A four-digit cycle display on a machine has two LEDs behind each of its 28 segments. This part keeps the light of each segment to itself and leads it to the window. Sizes are from the display's centre.

- Digits stand 68 mm apart. In each, three level segments, 35 × 6 mm, lie at heights −33, 0 and +33 mm; four upright ones, 28 × 6 mm, lie 20 mm to either side, at ±16.5 mm. All have round ends.
- It rests on a ledge in a pocket of 301 × 97 mm with 4.5 mm corners. Inside the ledge the opening is 280 × 88 mm.
- The circuit board's face lies 12.4 mm below the ledge and must not be touched.
- Window and mask lie on top; M3 screws pass through at ±145, ±42 mm.
- 60 a year, indoors.

What is wanted is 28 separate light wells with thin walls, in white, and only 60 sets a year. A mould would not pay, and milling wells this deep and narrow is slow. Nylon powder printing builds the plate and all its cells in one piece, and PA12 is white as it comes.

A 1.5 mm plate of 300 × 96 mm lies on the ledge. From it each cell runs down 11.4 mm with a wall of 1.2 mm, and stops 1 mm over the board. Little light leaks through that gap, and the board stays untouched. Where two segments meet at a corner, their walls merge into one of about 1.8 mm. The whole group of cells is some 252 × 74 mm, so it drops freely through the opening.

A print 300 mm long can shrink by some tenths. The four M3 holes are therefore 4 mm wide.

The part in CadQuery (millimetres):

```python
"""Display reflector. Its plate lies on the ledge of the case, and its cells lead the light of two LEDs each to the window."""

import cadquery as cq

DISPLAY_MASK = (300, 96)
DISPLAY_LEDGE = 24
DISPLAY_BOARD_Z = 10
BOARD_THICK = 1.6
DIGIT_PITCH, DIGIT_WIDE, DIGIT_HIGH, SEGMENT = 68, 40, 66, 6
REFLECTOR_THICK, CELL_WALL, CELL_GAP = 1.5, 1.2, 1  # each segment has a white cell of its own, which ends just over the board
REFLECTOR_HOLE = 4  # wide for M3, since a print of this length shrinks by some tenths


def grid(xs, ys):
    return [(x, y) for y in ys for x in xs]


def corners(x, y):
    return grid((-x, x), (-y, y))


MASK_HOLES = corners(DISPLAY_MASK[0] / 2 - 5, DISPLAY_MASK[1] / 2 - 6)


def segments():
    """Middles, length and angle of the level and the upright segments of the four digits."""
    w, h = DIGIT_WIDE / 2, DIGIT_HIGH / 2
    digits = [(k - 1.5) * DIGIT_PITCH for k in range(4)]
    level = grid(digits, (-h, 0, h))
    upright = grid([x + side for x in digits for side in (-w, w)], (-h / 2, h / 2))
    return [(level, 2 * w - 5, 0), (upright, h - 5, 90)]


deep = DISPLAY_LEDGE - DISPLAY_BOARD_Z - BOARD_THICK - CELL_GAP

reflector = (
    cq.Workplane("XY")
    .rect(*DISPLAY_MASK)
    .extrude(REFLECTOR_THICK)
    .edges("|Z")
    .fillet(4)
)

# cells under the plate
for points, length, angle in segments():
    cells = (
        cq.Workplane("XY")
        .pushPoints(points)
        .slot2D(length + 2 * CELL_WALL, SEGMENT + 2 * CELL_WALL, angle)
        .extrude(-deep)
    )
    reflector = reflector.union(cells)

# light slots through cells and plate
for points, length, angle in segments():
    slots = (
        cq.Workplane("XY", origin=(0, 0, -deep))
        .pushPoints(points)
        .slot2D(length, SEGMENT, angle)
        .extrude(deep + REFLECTOR_THICK)
    )
    reflector = reflector.cut(slots)

# screws
screws = cq.Workplane("XY").pushPoints(MASK_HOLES).circle(REFLECTOR_HOLE / 2).extrude(REFLECTOR_THICK)
reflector = reflector.cut(screws)

result = reflector
```
